A painting robot's cables lie in a loose turn in the round room inside its pedestal. When the robot swings 90° to either side, the turn winds and unwinds across the floor of that room. Please design the surface it slides on.

Datum is the upper face of the painted steel floor cover, on the room's axis. The cast wall is 319 mm across at this height. A gasket with a 322 mm opening fills the first 1.6 mm above the cover. The bundle is about 52 mm thick, with greased rubber sheaths, and loads the floor only with its own weight. The cover seals a room under air pressure, so it may not be drilled. Cover and liner go in together from below. We need 300 a year.

The cables need a smooth floor that stays put without a hole in the cover. A loose disc does this. Gravity holds it down and the wall keeps it in place.

Acetal slides well against greased rubber and has no paint to wear through. The disc is laser cut from 5 mm sheet, which needs no tool at 300 a year.

At 314 mm across it has 2.5 mm of room all round when centred, enough to slip in past a cast wall. The 5 mm thickness lifts the sliding face 3.4 mm above the gasket, so the bundle does not rub on the gasket's edge. A plain circle has no right way round, and without holes or slots there is no edge inside it to catch a cable.

CAD program (CadQuery, mm):

```python
"""Cellar liner."""

import cadquery as cq

CELLAR_R = 160
GLIDE_D, GLIDE_T = 2 * CELLAR_R - 6, 5  # the harness glides on this sheet, on the floor cover

result = cq.Workplane("XY").circle(GLIDE_D / 2).extrude(GLIDE_T)
```
